Last gear in the wheel drive of a floor robot: it turns the axle at a quarter of its pinion's speed. Heights run along the axle from the near bush's inner face.
- Pinion: nylon, 12 teeth, module 0.7, 20 degrees, profile shift +0.35, 21 mm from the axle, height 7.2 to 13.2.
- On the pinion's shaft sits a larger wheel, 13.9 mm in radius, height 2.8 to 7.2.
- Axle: 6 mm steel, knurled for the gear, with a 7 mm collar from 4.35 to 5.55.
- Far bush: face at 12.9, in a 12.6 mm boss of the cover. The cover itself is at 13.7.
- Case: 18 mm inside radius.
- The gear also keeps the axle from sliding between its bushes.
- Torque: 0.4 N m running, 0.9 N m peak. Dust and some grease.
- 80,000 a year.

A ratio of 4 on 12 teeth asks for 48. The 21 mm centre distance is the unshifted one, so the gear takes −0.35 to match the pinion's +0.35. Acetal runs well on nylon and holds its size in damp air, and a moulded gear needs no cutting.

At 0.9 N m the teeth carry 0.9 / 0.0168 = 54 N. The negative shift and the backlash leave them 1.27 mm thick at the root, not counting its radius, and a load at the tip acts 1.47 mm above it. Over 5.4 mm of face that is 6 × 54 × 1.47 / (5.4 × 1.27²) = 55 MPa, some 85% of the 65 MPa at which acetal yields.

A radius of 0.2 mm leads each flank into the root circle. Sharp corners there would raise that stress more than the radius does, and start cracks. The radius ends 15.88 mm from the axle, and the pinion's teeth touch the flanks only from 16.26 mm outward.

The teeth start at 7.8, just above the neighbouring wheel. Below them only a 10.2 mm hub goes on, which passes that wheel with 2 mm to spare. The bore is 5.92 mm, pressed over the knurl for 6.9 mm until it meets the collar. The hub's ends stop 0.15 mm short of each bush, which sets the axle's end play.

A recess on the far side leaves a 2.4 mm web and gives the cover's boss room.

The model, in CadQuery:

```python
"""Axle gear. Heights here are 3.8 mm more than the brief's: the near bush's inner face lies at 3.8."""

import math
import cadquery as cq

DRAFT = 0.6
STAGES = ((0.5, 12, 48), (0.6, 12, 45), (0.7, 12, 48))  # module, pinion, wheel
SHIFT = 0.35
BACKLASH = 0.12
ROOT_R = 0.2  # between the teeth's flanks and the root circle
AXLE_D = 6
CASE_H = 17.5
AXLE_COLLAR = (7, 8.15, 9.35)
BUSH_Z = (0.8, CASE_H - 0.8)


def polar(r, angle, about=(0, 0)):
    return about[0] + r * math.cos(math.radians(angle)), about[1] + r * math.sin(math.radians(angle))


def spun(profile):
    """A profile of (radius, height) points, revolved about an upright axis."""
    return cq.Workplane("XZ").polyline(profile).close().revolve(360, (0, 0, 0), (0, 1, 0))


def teeth(module, count, shift):
    """An involute spur gear of 20 degrees with a tooth on +x."""
    pitch, alpha = module * count / 2, math.radians(20)
    base, tip, root = pitch * math.cos(alpha), pitch + module * (1 + shift), pitch - module * (1.25 - shift)
    width = (math.pi * module / 2 + 2 * shift * module * math.tan(alpha) - BACKLASH / 2) / (2 * pitch)

    def half(r):
        press = math.acos(base / r)
        return math.degrees(width + math.tan(alpha) - alpha - math.tan(press) + press)

    rise = math.sqrt(root * (root + 2 * ROOT_R))  # where the root's radius ends on the flank
    step = 360 / count
    turn = math.degrees(math.asin(ROOT_R / (root + ROOT_R)))
    foot = half(rise) + turn  # where it ends on the root circle
    middle = (rise + tip) / 2

    outline = cq.Workplane("XY", origin=(0, 0, 11.6)).moveTo(*polar(root, -foot))
    for k in range(count):
        a = k * step
        low, high = a - foot, a + foot
        outline = (
            outline
            .threePointArc(polar(ROOT_R, low + 135, polar(root + ROOT_R, low)), polar(rise, a - half(rise)))
            .threePointArc(polar(middle, a - half(middle)), polar(tip, a - half(tip)))
            .lineTo(*polar(tip, a + half(tip)))
            .threePointArc(polar(middle, a + half(middle)), polar(rise, a + half(rise)))
            .threePointArc(polar(ROOT_R, high - 135, polar(root + ROOT_R, high)), polar(root, high))
        )
        if k < count - 1:
            outline = outline.lineTo(*polar(root, a + step - foot))
    return outline.close()


module, _, count = STAGES[2]
slope = math.tan(math.radians(DRAFT))
foot_z = BUSH_Z[0] + 3.15
bore_r = (AXLE_D - 0.08) / 2
collar_r = (AXLE_COLLAR[0] + 0.4) / 2
shoulder_z = AXLE_COLLAR[2]

gear = teeth(module, count, -SHIFT).extrude(17 - 11.6)
hub = spun([(0, foot_z), (5.1 - (11.6 - foot_z) * slope, foot_z), (5.1, 11.6), (0, 11.6)])
recess = cq.Workplane("XY", origin=(0, 0, 14)).circle(13.6).circle(5).extrude(3)
hub_top = cq.Workplane("XY", origin=(0, 0, BUSH_Z[1] - 0.15)).circle(6).extrude(17 - BUSH_Z[1] + 0.15)
bore = spun([
    (0, foot_z),
    (collar_r, foot_z),
    (collar_r - (shoulder_z - foot_z) * slope, shoulder_z),
    (bore_r + 0.3, shoulder_z),
    (bore_r, shoulder_z + 0.3),
    (bore_r, 17),
    (0, 17),
])

result = gear.union(hub).cut(recess).cut(hub_top).cut(bore)
```
